- Backbone of the plug-in stylus pickup of a roughness tester; 3,000 a year.
- Datum: pickup axis, 51 mm ahead of the barrel's rear end. s runs rearward, h upward. The work lies at h -5.6.
- Barrel: tube, 10 mm outside, 9 mm bore, ends at s 51.
- Nose: tube, 3.2 mm, axis h -3, enters from the front. Skid load 0.33 N, 20 mm ahead.
- Stylus arm: 1.2 mm square on the nose's axis, to s 37. It hangs on a leaf spring held by an M1.6 screw at s 27.5, h -0.4.
- Two coil cores, 6 mm across, 3 high, at s 12 and 34, open faces at h -1.3. Each is set on a 0.3 mm shim during assembly.
- Force spring, 1.3 mm across, presses the arm at s 2 and is adjusted from above.
- Plug: fills s 49 to 51, and s 46 to 49 below h -0.4; must sit square.
- Earth pin, 1 mm, h 0.9, reaches s 43.5; it must connect to this part and the barrel.

Nose, arm spring, coils and plug must all line up, so one piece carries them. It is turned from brass, which cuts freely and takes solder, then milled and nickel plated.

The front is a 4 mm collar of the barrel's full diameter. Behind it a spigot of 8.95 mm slides into the barrel and is cut away below h -0.4. The half-round spine that remains leaves the arm open from below while the leaf spring and wires are fitted; the barrel closes it afterwards. The same flat seats the leaf spring and, with the spine's end at s 49, squares up the plug.

The nose bore sits 3 mm below the axis. This puts the skid on the work while the barrel stays 0.6 mm clear of it.

The two 6.1 mm core holes go right through, so each core can be lowered from above onto its shim and bonded at that height. An M2 thread in the collar, over a 1.6 mm bore, adjusts and guides the force spring. The earth pin's hole runs into a 4 mm opening, where the joint can be soldered. The barrel is bonded to the spigot with conductive epoxy, which carries the earth on to it; plain glue could insulate it.

The part in OpenSCAD (millimetres):

```openscad
// Pickup frame, stood on its front face: s runs up along z, and h along y.
// Names in _X and _Z hold places in the whole tester: s = X + 63, h = Z - 5.6.

$fn = 96;

TIP_X = -85;
SKID_D = 5.2;
NOSE_L = 22;
NOSE_D = 3.2;
NOSE_Z = SKID_D / 2;
BARREL_L = 51;
BARREL_D = 10;
BARREL_WALL = 0.5;
BARREL_Z = 5.6;
COLLAR_L = 4;
BARREL_X = TIP_X + NOSE_L;
PLUG_SPIGOT_L = 2;
GLUE = 0.05;  // play of a bonded seat
SPIGOT_D = BARREL_D - 2 * BARREL_WALL - GLUE;
SPINE_L = BARREL_L - PLUG_SPIGOT_L;  // the pickup frame
SPINE_Z = 5.2;  // its flat underside
FORCE_X = -61;
FORCE_THREAD_L = 4.2;
PIVOT_X = -40;
PIVOT_SCREW_X = -35.5;
COIL_XS = [PIVOT_X - 11, PIVOT_X + 11];  // a half bridge: one air gap opens as the other closes
CORE_D = 6;
CORE_SEAT_D = CORE_D + 2 * GLUE;
PIN_D = 1;
PIN_X = -19.5;
PINS = [[-1.8, -1.7], [1.8, -1.7], [0, 0.9]];
SOLDER_HOLE_D = 4;

flat = SPINE_Z - BARREL_Z;
eps = 0.01;

module spine() {
    difference() {
        cylinder(d = SPIGOT_D, h = SPINE_L);
        translate([-BARREL_D / 2, flat - BARREL_D, -eps])
            cube([BARREL_D, BARREL_D, SPINE_L + 2 * eps]);
    }
}

module cross_hole(x, d) {
    translate([0, 0, x - BARREL_X])
        rotate([90, 0, 0])
            cylinder(d = d, h = BARREL_D + 2, center = true);
}

// M2, over the spring's bore
module force_screw_hole() {
    translate([0, BARREL_D / 2, FORCE_X - BARREL_X])
        rotate([90, 0, 0]) {
            cylinder(r = 0.8, h = BARREL_Z + BARREL_D / 2 - NOSE_Z);
            translate([0, 0, -eps])
                cylinder(r = 1, h = FORCE_THREAD_L + eps);
        }
}

module frame() {
    difference() {
        union() {
            cylinder(d = BARREL_D, h = COLLAR_L);
            spine();
        }
        translate([0, NOSE_Z - BARREL_Z, -eps])
            cylinder(d = NOSE_D + GLUE, h = COLLAR_L + 2 * eps);
        cross_hole(PIVOT_SCREW_X, 1.6);
        cross_hole(PIN_X, SOLDER_HOLE_D);
        for (x = COIL_XS)
            cross_hole(x, CORE_SEAT_D);
        force_screw_hole();
        translate([PINS[2][0], PINS[2][1], PIN_X - BARREL_X])
            cylinder(d = PIN_D + GLUE, h = BARREL_X + SPINE_L - PIN_X + eps);
    }
}

frame();
```
